- Lid over the battery and electronics bay of a 2 m flying wing, opened by hand at every battery change.
- Datum: x from the centreline, y forward from the wing root's trailing edge, z up from the chord plane.
- The opening runs from y = 40 to 514. Its half width is 27 at y = 50, 66 at y = 270 and 28 at y = 503. The seat lies about 9 mm below the body's skin along the sides, 10 mm at the nose and 12 mm at the tail; the outside must continue that skin.
- At the front, a space 28 mm wide reaches under the body's lip to y = 530. Its roof is at z = 61.7.
- Two magnets, 5 x 2 mm, sit flush in the seat at x = ±58, y = 232.
- A latch unit, 11 x 28 x 7 mm, sits at the tail: rear end at y = 41.6, sole at z = 40.8, tilted 7°, bolt toward the tail.
- Suction at 25 m/s is about 10 N.
- 8,000 a year, and as light as possible.

A lid opened at every flight should go on without tools or loose parts. I mould it in foam and hold it in three ways. A tongue 24 mm wide slips under the front lip, two magnets steady the sides, and the latch shuts the tail. The nose goes in first, then the tail swings down.

The tongue reaches about 7 mm past the hatch's front edge. It sits below the seat, so the mould's parting follows the seat and steps down round it.

Inside, I hollow the hatch to a skin of 4.1 mm, measured upright. A rim nearly 6 mm wide stays full for the seat. The foam is also solid at both ends, round the magnets and beside the latch, where the forces enter.

The edge stands 0.4 mm inside the opening, so the hatch lifts out freely. The magnets' pockets open downward and leave their faces level with the sole.

The model, in FreeCAD:

```python
"""Hatch."""

import math
import FreeCAD as App
import Part
from FreeCAD import Vector

ROOT_X, TIP_X, ROOT_CHORD, SWEEP = 128, 890, 440, 33
LAND = 3  # thickness of every trailing edge
TRAILING = [(0, -150), (30, -108), (37, -82), (49, -55), (68, -30), (93, -12), (117, -2), (ROOT_X, 0), (170, -2), (260, -20), (350, -52), (440, -87), (TIP_X, -264), (1000, -307)]  # x, y
STRAKE = [(0, 640), (50, 590), (58, 548), (62, 522), (67, 501), (75, 483), (86, 469), (100, 458)]  # the leading edge runs into the nose: x, y
WING = [(0, 36, 20, 0), (ROOT_X, 34, 19, 0), (350, 26, 15, 0), (515, 22, 13, 0), (TIP_X, 14, 9, 3), (1000, 12, 8, 3)]  # x, height, depth, rise of the trailing edge
FUSELAGE = [(-260, 20, 20, 22, 12, 0.8), (-108, 29, 29, 29, 17, 0.6), (-48, 37, 38, 36, 21, 0.75), (20, 66, 45, 60, 25, 1.2), (80, 100, 52, 92, 31, 1.55), (160, 116, 61, 118, 39, 1.6), (250, 122, 70, 124, 43, 1.6),
            (330, 120, 76, 122, 45, 1.55), (400, 101, 78, 104, 45, 1.2), (460, 77, 76, 78, 46, 0.8), (520, 62, 68, 62, 46, 0.54), (580, 56, 55, 56, 43, 0.5), (630, 51, 39, 51, 39, 0.5), (680, 46, 24, 46, 30, 0.5), (780, 40, 14, 40, 16, 0.5)]
TAIL_Y = -108
BODY_SECTIONS = 64
BODY_SKIN = 3.9
HATCH = [(0, 40), (27, 50), (44, 88), (58, 165), (66, 270), (61, 380), (48, 462), (28, 503), (0, 514)]
HATCH_RIM = 9
LEDGE = 6
MAGNET_AT, MAGNET_D, MAGNET_T = (58, 232), 5, 2
LATCH_AT = (0, 41.6, 40.8)
LATCH_SLOPE = 7
LATCH_SIZE = (11, 28, 7)


def tan(angle):
    return math.tan(math.radians(angle))


def last_below(values, u):
    """Index of the last of the rising values that is not above u."""
    return sum(v <= u for v in values) - 1


def curve(rows):
    """A smooth function through rows (u, a, b, ...) that never overshoots them."""
    rates = [[(q - p) / (b[0] - a[0]) for p, q in zip(a[1:], b[1:])] for a, b in zip(rows, rows[1:])]
    slopes = [rates[0], *([2 * p * q / (p + q) if p * q > 0 else 0 for p, q in zip(a, b)] for a, b in zip(rates, rates[1:])), rates[-1]]
    knots = [r[0] for r in rows]

    def at(u):
        k = min(max(last_below(knots, u), 0), len(rows) - 2)
        h = knots[k + 1] - knots[k]
        t = (u - knots[k]) / h
        out = [(1 + 2 * t) * (1 - t) ** 2 * a + t * (1 - t) ** 2 * h * p + t * t * (3 - 2 * t) * b + t * t * (t - 1) * h * q for a, b, p, q in zip(rows[k][1:], rows[k + 1][1:], slopes[k], slopes[k + 1])]
        return out if len(out) > 1 else out[0]

    return at


def steps(first, last, count):
    return [first + (last - first) * k / count for k in range(count + 1)]


def spline(points, closed=False):
    line = Part.BSplineCurve()
    line.interpolate(Points=points, PeriodicFlag=closed, Parameters=[float(k) for k in range(len(points) + closed)])
    return line.toShape()


def block(x, y, z):
    """A box between three pairs of limits."""
    return Part.makeBox(x[1] - x[0], y[1] - y[0], z[1] - z[0], Vector(x[0], y[0], z[0]))


def both_sides(points):
    """The whole of a symmetric outline from its right half."""
    return points + [(-x, y) for x, y in points[::-1] if x]


trailing = curve(TRAILING)
wing_row = curve(WING)
fuselage_row = curve(FUSELAGE)
leading = curve(STRAKE + [(x, ROOT_CHORD - (x - ROOT_X) * tan(SWEEP)) for x in (115, ROOT_X, 1000)])


def thickness(t):
    """The NACA four-digit thickness line, 1 at its highest."""
    return max(2.969 * math.sqrt(t) - 1.26 * t - 3.516 * t**2 + 2.843 * t**3 - 1.036 * t**4, 0)


def foil(t, height, depth, rise):
    """Top and underside of the reflexed section, at that share of its chord."""
    t = min(max(t, 0), 1)
    return height * thickness(t) * (1.03 - 0.4 * t * t) + LAND / 2 * t + rise * t**3, -depth * thickness(t) * (0.82 + 0.5 * t) - LAND / 2 * t + rise * t**3


def wing_z(x, y):
    return foil((leading(x) - y) / (leading(x) - trailing(x)), *wing_row(x))


def body_z(x, y):
    """Top and underside of the centre body, where the fuselage blends into the wing."""
    back, height, belly, depth, full = fuselage_row(y)
    above, below = wing_z(abs(x), y)
    hump = lambda half, high: high * max(1 - (x / half) ** 2, 0) ** full
    return (hump(back, height) ** 3 + above**3) ** (1 / 3), -((hump(belly, depth) ** 3 - below**3) ** (1 / 3))


def body_skin():
    """Lofted wider and longer than the body, which is trimmed from it."""
    half_width = curve([(-260, 36), (TAIL_Y, 42), (-82, 50), (-55, 66), (-30, 92), (-10, 122), (10, 145), (50, 160), (380, 165), (412, 160)]
                       + [(leading(x), x) for x in (150, ROOT_X, 100, 86, 75, 67, 62)] + [row[:2] for row in FUSELAGE[-4:]])
    fine, run, sections = steps(FUSELAGE[0][0], FUSELAGE[-1][0], 2080), [0], []
    for a, b in zip(fine, fine[1:]):
        run.append(run[-1] + math.hypot(b - a, half_width(b) - half_width(a)))
    for s in steps(0, run[-1] - 0.1, BODY_SECTIONS):
        y = fine[last_below(run, s)]
        half = half_width(y)
        middle = (half**-4 + 80**-4) ** -0.25
        xs = [middle * math.sin(a) + (half - middle) * math.sin(a) ** 5 for a in steps(0, math.pi / 2, 14)[:-1]]
        right = [(x, body_z(x, y)[1]) for x in xs] + [(half, 0)] + [(x, body_z(x, y)[0]) for x in xs[::-1]]
        sections.append(Part.Wire([spline([Vector(x, y, z) for x, z in both_sides(right)], closed=True)]))
    return Part.makeLoft(sections, True, False, False, 8)


LATCH_PLACE = App.Placement(Vector(*LATCH_AT), App.Rotation(Vector(1, 0, 0), LATCH_SLOPE) * App.Rotation(Vector(0, 0, 1), 180))  # on the hatch's tail; the bolt shoots along y


def hatch_plan(inset, z):
    ring = [Vector(x, y, z) for x, y in both_sides(HATCH)]
    ways = [((b - p).normalize() + (p - a).normalize()).normalize() for a, p, b in zip(ring[-1:] + ring, ring, ring[1:] + ring[:1])]
    line = Part.BSplineCurve()
    line.interpolate(Points=[p + Vector(-w.y, w.x, 0) * inset for p, w in zip(ring, ways)], PeriodicFlag=True)
    return Part.Face(Part.Wire([line.toShape()]))


seat_z = curve([(y, body_z(x, y)[0] - HATCH_RIM) for x, y in HATCH])


def seat_side(shift, far):
    """All that lies between the hatch's seat, raised by shift, and the height far."""
    line = [Vector(-130, y, seat_z(min(max(y, HATCH[0][1]), HATCH[-1][1])) + shift) for y in steps(-50, 580, 18)]
    rest = Part.makePolygon([line[-1], Vector(-130, line[-1].y, far), Vector(-130, line[0].y, far), line[0]])
    return Part.Face(Part.Wire([spline(line), *rest.Edges])).extrude(Vector(260, 0, 0))


def magnet_places(z):
    return [Vector(side * MAGNET_AT[0], MAGNET_AT[1], seat_z(MAGNET_AT[1]) + z) for side in (1, -1)]


def hatch_tongue():
    seat = seat_z(HATCH[-1][1])
    points = [(500, seat + 3), (500, seat - 5), (521, seat - 5), (521, seat - 1.6), (518, seat - 1), (511, seat - 1), (511, seat + 3)]
    return Part.Face(Part.makePolygon([Vector(-12, y, z) for y, z in points + points[:1]])).extrude(Vector(24, 0, 0))


def hatch_form(skin):
    width, length, _ = LATCH_SIZE
    hatch = skin.common(hatch_plan(0.4, 0).extrude(Vector(0, 0, 120)).common(seat_side(0.05, 130)))
    hatch = hatch.fuse(hatch_tongue()).removeSplitter()
    above_latch = block((-20, 20), (-60, 20), (0, 30)).transformed(LATCH_PLACE.toMatrix())
    return hatch.cut(block((-width / 2 - 0.1, width / 2 + 0.1), (0, LATCH_AT[1] + length), (0, 80)).common(above_latch))  # the latch's seat


def hatch_rooms(skin):
    reach = (-2, 101)
    lane = (LATCH_SIZE[0] + 9) / 2
    post = Part.makeCylinder(6.2, reach[1] - reach[0], Vector(*MAGNET_AT, reach[0]))
    room = hatch_plan(LEDGE, -1).extrude(Vector(0, 0, 101)).cut([
        block((-40, 40), (498, 520), reach),
        block((-40, 40), (0, HATCH[0][1] + 10), reach),
        block((-lane, lane), (0, LATCH_AT[1] + LATCH_SIZE[1] + 4.4), reach),
        post,
        post.mirror(Vector(0, 0, 0), Vector(1, 0, 0)),
    ])
    room = room.common(skin.translated(Vector(0, 0, -BODY_SKIN - 0.2)))
    return room.Solids + [Part.makeCylinder((MAGNET_D + 0.1) / 2, 3.05 + MAGNET_T, spot) for spot in magnet_places(-3)]


skin = body_skin()
form = hatch_form(skin)
rooms = hatch_rooms(skin)

result = form.cut(rooms).removeSplitter()
Part.show(result)
```
